Needed: 100,000 covers a year to close the underside of a micro servo, hold its circuit board and take the case screws' heads. Measure from the middle of the underside, z up.
- Case above: rim at z = 6.6, 19.7 x 8.3 mm. Two tongues on its side walls, 3 mm wide at x = 0, reach down to z = 2.8 with outer faces at y = ±3.46. Inside, its +x end is round, 3.2 mm in radius about x = 5.5.
- Board: 10.2 x 6.2 x 0.8, centre x = 2.3, top at z = 2.7, parts underneath.
- Motor at x = -6.1: end cap 5.8 across at z = 1.7, solder lugs 0.4 lower at y = ±1.2. Back it up.
- Potentiometer at x = 5.5: 6.2 across, underside at z = 9.4. Back it up too.
- Lead: three 0.7 mm wires, at y = 0 and ±0.7, leave over the rim at the +x end through a notch in the case, where a rib pinches them on the cover's rim. Keep their way free.
- Screws 1 x 17, heads 1.7 x 0.7, at (-8.85, ±3.15) and (8.55, ±2.85); their tips must reach at least 2.8 mm above z = 14.9.
- Nothing may stand below z = 0.
- The heads near the potentiometer carry 8 N each.

It is a nylon tray, moulded with its opening toward one core, with 0.6 mm walls and a rim 0.03 mm inside the case's edge all round.

The screw heads sit at z = 1.0. That puts 3.1 mm of thread in the top case and leaves the heads 0.3 mm off the floor. The two at the motor end lie in open corners, the other two in 1.85 mm counterbores. Under a head 8 N makes about 6.5 MPa.

The steps over the open corners and a small pad end at z = 1.6, 0.1 mm behind the motor's cap. Two fingers rise 2.7 mm above the rim and stop 0.1 mm behind the potentiometer.

Ledges at z = 1.9 carry the board and leave 1.3 mm for its parts. Four crush ribs grip its edges by 0.04 mm a side, so it needs no screws. Guides on both sides of each tongue place the cover along the case.

The part in FreeCAD (millimetres):

```python
"""Bottom cover. Origin: the middle of its underside."""

import math
import FreeCAD as App
import Part
from FreeCAD import Vector

CASE_L = 19.7
CASE_W = 8.3
LOWER_SEAM, DECK_Z = 6.6, 14.9
MIDDLE_H = DECK_Z - LOWER_SEAM
CORNER_R = 0.5
COVER_STEP = 0.03
WALL = 0.6
WELL_H = 2.3
DECK_T = 0.6
DECK_FOOT = -WELL_H - DECK_T
DRAFT = 0.5
SLOPE = math.tan(math.radians(DRAFT))
INSIDE_R = 0.2
FIT, EASE = 0.06, 0.05  # play a side at the tongues, and the least break or gap
LEAD_IN = 0.3
ROOF_EDGE_R = 0.15
OUTPUT_X = 5.5
MOTOR_L = 10.3
POT_D = 6.2
POT_H = 2.6
POCKET_PLAY = 0.06
CRUSH_W = 0.4
CRUSH_GRIP = 0.04
BACKING_PLAY, MOTOR_PAD_X, MOTOR_PAD_W, FINGER_X, FINGER_Y, FINGER_R = 0.1, -3.7, 1.2, 7.5, 1.3, 0.15  # the bottom cover backs motor and potentiometer
MOTOR_END, POT_BACK = DECK_Z + DECK_FOOT - MOTOR_L, DECK_Z + DECK_FOOT - POT_H
SCREW_SEAT, CORNER_RECESS = 1.0, 2.1
OPEN_SCREWS = [(-8.85, side * 3.15) for side in (-1, 1)]
SUNK_SCREWS = [(8.55, side * 2.85) for side in (-1, 1)]
SCREWS = OPEN_SCREWS + SUNK_SCREWS
CLEAR_D = 1.15
COUNTERBORE_D = 1.85
COLUMN_R = 1.05
TONGUE_L = 3.0
GUIDE_L = 0.7
GUIDE_T = 0.35
GUIDE_TOP = 6.0
GUIDE_CHAMFER = 0.25
LEDGE_W = 0.7
BOARD_L = 10.2
BOARD_W = 6.2
BOARD_T = 0.8
BOARD_X = 2.3
BOARD_Z = 1.9
BOARD_TOP, BOARD_PLAY = BOARD_Z + BOARD_T, 0.1
BOARD_STOP_W, BOARD_RAMP_H = 1.2, 1.5


def box(x, y, l, w, h):
    """A box standing on z = 0, centred on x, y."""
    return Part.makeBox(l, w, h, Vector(x - l / 2, y - w / 2, 0))


def rectangle(x, y, l, w, z):
    """A sharp-cornered wire at height z, centred on x, y."""
    corners = [(-1, -1), (1, -1), (1, 1), (-1, 1), (-1, -1)]
    return Part.makePolygon([Vector(x + i * l / 2, y + j * w / 2, z) for i, j in corners])


def rounded(x, y, l, w, r):
    """The corner arcs of a rounded rectangle: centre, radius, start and end angle."""
    a, b = l / 2 - r, w / 2 - r
    quarter = math.pi / 2
    return [(x + i * a, y + j * b, r, n * quarter, (n + 1) * quarter)
            for n, (i, j) in enumerate([(1, 1), (-1, 1), (-1, -1), (1, -1)])]


def outline(arcs, z, inset=0):
    """The wire round the arcs at height z, drawn in by inset."""
    points = []
    for x, y, r, start, end in arcs:
        points.append([Vector(x + (r - inset) * math.cos(t), y + (r - inset) * math.sin(t), z)
                       for t in (start, (start + end) / 2, end)])
    edges = []
    for i, arc in enumerate(points):
        edges.append(Part.Arc(*arc).toShape())
        following = points[(i + 1) % len(points)][0]
        if arc[2].distanceToPoint(following) > 1e-6:
            edges.append(Part.LineSegment(arc[2], following).toShape())
    return Part.Wire(edges)


def columns(screws, radius, size=None):
    """Round screw columns, filled out into the case's corners."""
    size = size or 4 * radius
    shift = size / 2 - radius
    return [rounded(x + math.copysign(shift, x), y + math.copysign(shift, y), size, size, radius) for x, y in screws]


def raised(arcs, height):
    """The outline drawn straight up from z = 0."""
    return Part.Face(outline(arcs, 0)).extrude(Vector(0, 0, height))


def drafted(arcs, z, height):
    """The outline drawn up (or down) from z, narrowing by the mould's draft."""
    return Part.makeLoft([outline(arcs, z), outline(arcs, z + height, abs(height) * SLOPE)], True, True)


def board_seat(wall_y):
    """Ribs on the bottom cover's side walls, which stand at wall_y: guides for the tongues, and the board's ledges, end stops and crush ribs."""
    guide_x, stop_x = (TONGUE_L + GUIDE_L) / 2 - BOARD_TOP * SLOPE + FIT, BOARD_X - BOARD_L / 2 - BOARD_PLAY
    grip_y = BOARD_W / 2 - CRUSH_GRIP
    shoulder = GUIDE_TOP - GUIDE_CHAMFER * math.cos(math.radians(DRAFT))
    ribs = []
    for side in (-1, 1):
        y = side * wall_y
        for x in (-guide_x, guide_x):
            sections = []
            for z, inset in [(0, 0), (shoulder, shoulder * SLOPE), (GUIDE_TOP, GUIDE_TOP * SLOPE + GUIDE_CHAMFER)]:
                sections.append(rectangle(x, y, GUIDE_L - 2 * inset, 2 * GUIDE_T - 2 * inset, z))
            ribs.append(Part.makeLoft(sections, True, True))
        for x in (-guide_x, 0, guide_x):
            ribs.append(box(x, y, GUIDE_L, 2 * LEDGE_W, BOARD_Z))
        stop = [(stop_x - GUIDE_L, 0), (stop_x, 0), (stop_x, BOARD_TOP), (stop_x - LEAD_IN, BOARD_TOP + LEAD_IN),
                (stop_x - GUIDE_L, BOARD_TOP + LEAD_IN), (stop_x - GUIDE_L, 0)]
        profile = Part.makePolygon([Vector(x, y - BOARD_STOP_W, z) for x, z in stop])
        ribs.append(Part.Face(profile).extrude(Vector(0, 2 * BOARD_STOP_W, 0)))
        crush = [(wall_y + EASE, 0), (wall_y + EASE, BOARD_TOP + BOARD_RAMP_H), (grip_y, BOARD_TOP), (grip_y, 0), (wall_y + EASE, 0)]
        for x in (-guide_x, OUTPUT_X):
            profile = Part.makePolygon([Vector(x - CRUSH_W / 2, side * v, z) for v, z in crush])
            ribs.append(Part.Face(profile).extrude(Vector(CRUSH_W, 0, 0)))
    return ribs


def fingers():
    """From the cover's rim they go up into the case's round end, behind the potentiometer. Origin: the cover's underside, on the potentiometer's axis."""
    pocket_r = POT_D / 2 + POCKET_PLAY
    # centres of the rounded corners
    x, y = FINGER_X + FIT - OUTPUT_X + FINGER_R, FINGER_Y + FIT + FINGER_R
    far_x = math.sqrt((pocket_r - FINGER_R) ** 2 - y ** 2)
    far_y = math.sqrt((pocket_r - FINGER_R) ** 2 - x ** 2)
    low, high = math.atan2(y, far_x), math.atan2(far_y, x)
    plan = [
        (x, y, FINGER_R, math.pi, 1.5 * math.pi),
        (far_x, y, FINGER_R, -math.pi / 2, low),
        (0, 0, pocket_r, low, high),
        (x, far_y, FINGER_R, high, math.pi),
    ]
    finger = drafted(plan, LOWER_SEAM, POT_BACK - BACKING_PLAY - LOWER_SEAM)
    return [finger, finger.mirror(Vector(0, 0, 0), Vector(0, 1, 0))]


length, width = CASE_L - 2 * COVER_STEP, CASE_W - 2 * COVER_STEP
recess_r, motor_rest = CORNER_RECESS - CASE_W / 2 + OPEN_SCREWS[1][1], MOTOR_END - BACKING_PLAY
outside = rounded(0, 0, length, width, CORNER_R + MIDDLE_H * SLOPE)

inside_l, inside_w = length - 2 * WALL, width - 2 * WALL
narrowing = 2 * (LOWER_SEAM - WALL) * SLOPE
room = Part.makeLoft([
    rectangle(0, 0, inside_l - narrowing, inside_w - narrowing, WALL),
    rectangle(0, 0, inside_l, inside_w, LOWER_SEAM),
], True, True)
room = room.makeFillet(INSIDE_R, [e for e in room.Edges if e.CenterOfMass.z < WALL + EASE])
for column in columns(OPEN_SCREWS, COLUMN_R):
    room = room.cut(drafted(column, 0, LOWER_SEAM))
# the columns at the lead end stop the board and carry the fingers
finger_columns = [(FINGER_X + FINGER_R, side * (FINGER_Y + FINGER_R)) for side in (-1, 1)]
for column in columns(finger_columns, FINGER_R, CASE_W / 2):
    room = room.cut(drafted(column, 0, LOWER_SEAM))
# the motor's end cap stands over the steps above the open screws and over a pad; the board lies on the other two steps
for column in columns(OPEN_SCREWS, recess_r + WALL):
    room = room.cut(raised(column, motor_rest))
room = room.cut(box(MOTOR_PAD_X, 0, WALL, MOTOR_PAD_W, motor_rest))
for column in columns(SUNK_SCREWS, COUNTERBORE_D / 2 + WALL):
    room = room.cut(raised(column, BOARD_Z))
for rib in board_seat(width / 2 - WALL):
    room = room.cut(rib)
room = room.removeSplitter()

cover = drafted(outside, LOWER_SEAM, -LOWER_SEAM)
cover = cover.makeFillet(ROOF_EDGE_R, [e for e in cover.Edges if e.CenterOfMass.z < EASE])
cover = cover.cut(room)
for finger in fingers():
    cover = cover.fuse(finger.translated(Vector(OUTPUT_X, 0, 0)))
for column in columns(OPEN_SCREWS, recess_r):
    cover = cover.cut(raised(column, SCREW_SEAT))
for x, y in SUNK_SCREWS:
    cover = cover.cut(Part.makeCylinder(COUNTERBORE_D / 2, SCREW_SEAT, Vector(x, y, 0)))
for x, y in SCREWS:
    cover = cover.cut(Part.makeCylinder(CLEAR_D / 2, LOWER_SEAM, Vector(x, y, 0)))

result = cover.removeSplitter()
Part.show(result)
```
